- Houses a stripped action camera on a drone and carries its tilt joint.
- Datum: tilt axis; X across, Y back, Z up.
- Foot: lug 12 mm wide, 4.2 mm radius, M3 bore. Its shoulder stops a flat 4.6 mm above the axis at 30 degrees; its toes, from X = ±7.5 outwards, stop one 4.5 mm below at level.
- Lens block: front 24.6 mm wide at (7.8, 38.5), flange 27 mm, cut away to a 2.65 mm radius round the lid's fourth screw; name plate 9.8 x 6.4 at (8.6, 18.7).
- Display: 19 x 20, visible area 16 x 17 at (-23, 41.3).
- Main board: front face at Y = 1, screws at (-32.2, 17.2), (17, 17.2), (-9.6, 48.8).
- USB-C at the +X side, Z = 24.2; card from below at X = -21; buttons on top, 14.4 mm wide, at X = -22.8.
- A lid closes the back, with a fourth screw at (22.7, 46.5).
- Load: 20 N backwards at the top. 100 a year.

The camera's parts set a box of 62.5 x 42 mm, 14 mm deep. Walls of 1.8 mm are enough round the top. The hand load all arrives at the tab, so the front wall is 4.2 mm thick up to Z = 28.5 and spreads it sideways.

The tab is 20 mm wide. Its 12.1 mm pocket leaves 0.1 mm of play on the lug and two cheeks just under 4 mm thick. A 1 mm slit under the pocket's roof frees the front skin, so the cheeks can close when the screw is tightened. The screw's head and the nut's hexagon are sunk into the cheeks.

The lens block's flange bears behind a 25 mm window, round below and square above, which stops it turning. The USB and card windows are closed holes, so the rim behind them stays whole.

I print it solid in ASA, face on the bed: the tab then bends along its layers, and the open back needs no support.

The model, in build123d:

```python
"""Camera case."""

from build123d import *

M3_CLEAR = 3.3
PILOT = 1.6  # for 2 mm thread-forming screws
BOSS_D = 4.8
M3_NUT_AF = 5.5
M3_NUT_H = 2.4
M3_SINK_D, M3_SINK_H = 6.2, 1.8  # takes an ISO 7380 head
TAB_W, TAB_R, TAB_NOSE = 20, 4.5, 0.8
SLIT_H, SLIT_BEVEL = 1, 0.5
LUG_W = 12
POCKET_ROOF = 4.6
HOOD_T = 1.5
POCKET_PLAY = 0.1  # the tilt screw takes it up
CASE_X0, CASE_X1, CASE_Z0, CASE_Z1 = -37.5, 25, 12, 54
CASE_STEP, CASE_STEP_Z, CASE_CHAMFER = 3.5, 31, 4
CASE_DEPTH = 14
CASE_WALL = 1.8
FACE = -TAB_R - HOOD_T
INSIDE, BACK = FACE + CASE_WALL, FACE + CASE_DEPTH
APRON_T, APRON_Z = 4.2, 28.5  # the front wall is this thick up to here, and spreads the tab's load to the sides
SCREEN_AT, SCREEN, SCREEN_BEVEL = (-23, 41.3), (16, 17), 0.8
LENS_AT = (7.8, 38.5)
LENS_WINDOW = 25
FLANGE_LAP = 1
BADGE_AT, BADGE = (8.6, 18.7), (10.4, 7)  # the window on the camera's name plate
MIC_AT, MIC_PITCH, MIC_STAGGER, MIC_D = (-10.8, 37.5), 4.2, 3.4, 2.2
NOTCH_X, NOTCH_W, NOTCH_Y = -22.8, 15.5, 0.5
CASE_BOSSES = [(-32.2, 17.2), (17, 17.2), (-9.6, 48.8)]  # these three clamp the main board
CORNER_BOSS = (22.7, 46.5)  # and this one holds the lid down beyond the lens
MAIN_Y = 1
MAIN_T = 1
PORT_Z, PORT, USB = 24.2, (6.6, 12.6), (7.3, 3.2, 8.9)  # the side window passes a USB-C plug's body to the socket
USB_Y = MAIN_Y + MAIN_T + USB[1] / 2 - 0.1
CARD_X, CARD, CARD_WINDOW = -21, (12, 1.5, 13), (15, 4.5)  # microSD slot, open downward


def across(y):
    """The plane at depth y, with sketch axes X and Z; a negative extrusion goes back from it."""
    return Plane.XZ.offset(-y)


def case_outline(inset=0.0):
    c, low_x = CASE_CHAMFER, CASE_X1 - CASE_STEP
    with BuildSketch(mode=Mode.PRIVATE) as outline:
        Polygon((CASE_X0 + c / 2, CASE_Z0), (low_x - c / 2, CASE_Z0), (low_x, CASE_Z0 + c / 2), (low_x, CASE_STEP_Z), (CASE_X1, CASE_STEP_Z + CASE_STEP),
                (CASE_X1, CASE_Z1 - c), (CASE_X1 - c, CASE_Z1), (CASE_X0 + c, CASE_Z1), (CASE_X0, CASE_Z1 - c), (CASE_X0, CASE_Z0 + c / 2), align=None)
        if inset:
            offset(amount=-inset, kind=Kind.INTERSECTION)
    return outline.sketch


def lens_outline(size, corner=3):
    """Round below and square above, which keys the lens block."""
    with BuildSketch(mode=Mode.PRIVATE) as outline:
        with BuildLine():
            ThreePointArc((-size / 2, 0), (0, -size / 2), (size / 2, 0))
            Polyline((size / 2, 0), (size / 2, size / 2), (-size / 2, size / 2), (-size / 2, 0))
        make_face()
        fillet(outline.vertices().group_by(Axis.Y)[-1], corner)
    return outline.sketch


def on_lens(point):
    """A point (X, Z) of the case, from the lens's axis."""
    return point[0] - LENS_AT[0], point[1] - LENS_AT[1]


def flange_outline(play=0.0):
    """The lens block's flange, with the tongue that carries the name plate."""
    rim = lens_outline(LENS_WINDOW + 2 * (FLANGE_LAP + play), 4 + play)
    x, z = on_lens(BADGE_AT)
    with BuildSketch(mode=Mode.PRIVATE) as outline:
        add(rim)
        with Locations((x, 0)):
            RectangleRounded(BADGE[0] + 0.6 + 2 * play, BADGE[1] / 2 - z + 0.6 + play, 1.2, align=(Align.CENTER, Align.MAX))
    return outline.sketch


shell, room, window, seat = case_outline(), case_outline(CASE_WALL), lens_outline(LENS_WINDOW), flange_outline(0.25)
with BuildPart() as case:
    with BuildSketch(across(FACE)):
        add(shell)
    extrude(amount=-CASE_DEPTH)
    chamfer(case.faces().sort_by(Axis.Y)[0].edges(), 0.5)
    with BuildSketch(Plane.YZ) as tab:  # the tab: its face runs on from the case's, and hides the tilt joint
        with BuildLine():
            Polyline((TAB_R, 0), (TAB_R, CASE_Z0 + 1), (FACE, CASE_Z0 + 1), (FACE, -TAB_R), (0, -TAB_R))
            RadiusArc((0, -TAB_R), (TAB_R, 0), -TAB_R)
        make_face()
        chamfer(tab.vertices().group_by(Axis.X)[0].sort_by(Axis.Y)[0], TAB_NOSE)
        Circle(M3_CLEAR / 2, mode=Mode.SUBTRACT)
    extrude(amount=TAB_W / 2, both=True)
    with BuildSketch(Plane.YZ):  # the lug's pocket, and the slit at its roof, which lets the cheeks close on the lug
        sill = POCKET_ROOF - SLIT_H
        Polygon((FACE, POCKET_ROOF), (FACE, sill - SLIT_BEVEL), (FACE + SLIT_BEVEL, sill), (FACE + HOOD_T, sill), (FACE + HOOD_T, -TAB_R),
                (TAB_R, -TAB_R), (TAB_R, POCKET_ROOF), align=None)
    extrude(amount=(LUG_W + POCKET_PLAY) / 2, both=True, mode=Mode.SUBTRACT)
    with BuildSketch(Plane.YZ.offset(TAB_W / 2)):  # the screw's head lies flush
        Circle(M3_SINK_D / 2)
    extrude(amount=-M3_SINK_H, mode=Mode.SUBTRACT)
    with BuildSketch(Plane.YZ.offset(-TAB_W / 2)):  # nut pocket
        RegularPolygon(M3_NUT_AF / 2 + 0.1, 6, major_radius=False)
    extrude(amount=M3_NUT_H, mode=Mode.SUBTRACT)
    with BuildSketch(across(FACE + APRON_T)):
        add(room)
    extrude(amount=-CASE_DEPTH, mode=Mode.SUBTRACT)
    with BuildSketch(across(INSIDE)):  # the thin part of the front wall, and the flange's seat in the apron
        add(room)
        with Locations((0, APRON_Z)):
            Rectangle(-3 * CASE_X0, APRON_Z, align=(Align.CENTER, Align.MAX), mode=Mode.SUBTRACT)
        with Locations(LENS_AT):
            add(seat)
    extrude(amount=-APRON_T, mode=Mode.SUBTRACT)
    for places, end in ((CASE_BOSSES, MAIN_Y), ([CORNER_BOSS], BACK)):
        with BuildSketch(across(INSIDE)):
            with Locations(*places):
                Circle(BOSS_D / 2)
            add(shell, mode=Mode.INTERSECT)
        extrude(amount=INSIDE - end)
        with BuildSketch(across(end)):
            with Locations(*places):
                Circle(PILOT / 2)
        extrude(amount=min(end - INSIDE, 8), mode=Mode.SUBTRACT)
    with BuildSketch(across(FACE)):
        with Locations(SCREEN_AT):
            RectangleRounded(*SCREEN, 0.6)
        with Locations(LENS_AT):
            add(window)
        with Locations(BADGE_AT):
            RectangleRounded(*BADGE, 2)
        with Locations(MIC_AT), GridLocations(0, MIC_PITCH, 1, 4):
            Circle(MIC_D / 2)
        with Locations((MIC_AT[0] + MIC_STAGGER, MIC_AT[1])), GridLocations(0, MIC_PITCH, 1, 3):
            Circle(MIC_D / 2)
    extrude(amount=-CASE_WALL, mode=Mode.SUBTRACT)
    chamfer(case.faces().sort_by(Axis.Y)[0].inner_wires().sort_by(Axis.X)[0].edges(), SCREEN_BEVEL)
    with BuildSketch(Plane.XY.offset(CASE_Z1)):  # the buttons stand in this notch
        with Locations((NOTCH_X, NOTCH_Y)):
            RectangleRounded(NOTCH_W, CASE_DEPTH, 1, align=(Align.CENTER, Align.MIN))
    extrude(amount=-CASE_WALL, mode=Mode.SUBTRACT)
    with BuildSketch(Plane.YZ.offset(CASE_X1 - CASE_STEP)):  # USB-C and card windows: the rim runs on unbroken behind both
        with Locations((USB_Y, PORT_Z)):
            RectangleRounded(*PORT, 2.5)
    extrude(amount=-CASE_WALL, mode=Mode.SUBTRACT)
    with BuildSketch(Plane.XY.offset(CASE_Z0)):
        with Locations((CARD_X, MAIN_Y + MAIN_T + CARD[1] / 2)):
            SlotOverall(*CARD_WINDOW)
    extrude(amount=CASE_WALL, mode=Mode.SUBTRACT)

result = case.part
```
